- Plain bearing between a gear and its fixed pin; it also sets the gear's place along the pin.
- Pin: hardened and ground, 4 mm.
- Thrust washers, 8 mm across, stand 19.6 mm apart. Distances are from one of them.
- Two different gears use it, one of them turned end for end. Both have a 6 mm bore and must seat at 12.6 mm; one reaches from there to 0.8 mm, the other to 0.4 mm.
- On the seat's other side, the teeth of a neighbouring wheel pass 3.9 mm from the pin's axis.
- Worst radial load 620 N at 170 rpm, nearer one end; the other gear is lighter loaded at 400 rpm.
- Greased once, for life.
- 6,000 a year, two per drive.

Slow turning under load, with grease for life, suits phosphor bronze on a hardened pin. The sleeve is turned and reamed from bar.

It is 19.2 mm long, which leaves 0.4 mm of end play between the washers. A 7.2 mm collar begins 12.4 mm from the shank's end, so the gear seats on it at the right height, and the same sleeve serves both gears. The collar's 3.6 mm radius clears the neighbouring wheel's teeth by 0.3 mm.

The shank is 5.96 mm across: 0.04 mm of play in the gear's bore is filled with retaining compound. A press fit would close the 4.03 mm bore, whose running play is only 0.03 mm. Inside, a pocket 0.2 mm deep and 6 mm long stores grease. About 12.8 mm of bearing length remains, so the mean pressure is 620 / (4 × 12.8) = 12 MPa at 0.04 m/s. It is higher at the end nearer the load.

CAD program (CadQuery, mm):

```python
"""Large sleeve."""

import cadquery as cq

PINION_Z = {1: (25.3, 30.3), 2: (12.6, 25.8), 3: (17, 24.8), 4: (23.7, 31.4)}
WHEEL_Z = {1: (25.8, 29.8), 2: (13, 17), 3: (19.2, 23.7), 4: (24.7, 31.7)}  # gears that overlap pass each other at 1 mm
PIN_D = {1: 3, 2: 4, 3: 4}
RUN, SLEEVE_GAP = 0.03, 0.04  # play on the pins; the sleeves are bonded in, so that their bores keep their size
COVER_PAD = 11.7
WALL_PAD = {1: 31.1, 2: 32.3, 3: 32.3}
THRUST_T, END_PLAY, SLEEVE_EDGE = 0.5, 0.2, 0.2
SLEEVE_D, SLEEVE_COLLAR_D, GREASE_POCKET, GREASE_DEPTH = {3: 5, 4: 6}, {3: 6.4, 4: 7.2}, {3: (5, 9), 4: (6.5, 12.5)}, 0.2

SLEEVE_Z = {n: (COVER_PAD + THRUST_T + END_PLAY, pad - THRUST_T - END_PLAY) for n, pad in WALL_PAD.items()}
SLEEVE_L = {PIN_D[n]: (SLEEVE_Z[n][1] - SLEEVE_Z[n][0], seat - SLEEVE_Z[n][0]) for n, seat in ((1, WHEEL_Z[1][1]), (2, PINION_Z[3][1]))}


def sleeve_contour(pin):
    """(r, z) of the outside, from the shank's end."""
    (length, shank), r, collar = SLEEVE_L[pin], (SLEEVE_D[pin] - SLEEVE_GAP) / 2, SLEEVE_COLLAR_D[pin] / 2
    return [(r - SLEEVE_EDGE, 0), (r, SLEEVE_EDGE), (r, shank), (collar, shank), (collar, length)]


def grease_pocket(pin):
    (z0, z1), r = GREASE_POCKET[pin], (pin + RUN) / 2
    return [(r, z0), (r + GREASE_DEPTH, z0 + 1), (r + GREASE_DEPTH, z1 - 1), (r, z1)]


pin = 4

length, bore_r = SLEEVE_L[pin][0], (pin + RUN) / 2
bore_contour = [
    (bore_r + SLEEVE_EDGE, length),
    (bore_r, length - SLEEVE_EDGE),
    *reversed(grease_pocket(pin)),
    (bore_r, SLEEVE_EDGE),
    (bore_r + SLEEVE_EDGE, 0),
]

result = (
    cq.Workplane("XZ")
    .polyline(sleeve_contour(pin) + bore_contour)
    .close()
    .revolve(360, (0, 0, 0), (0, 1, 0))
)
```
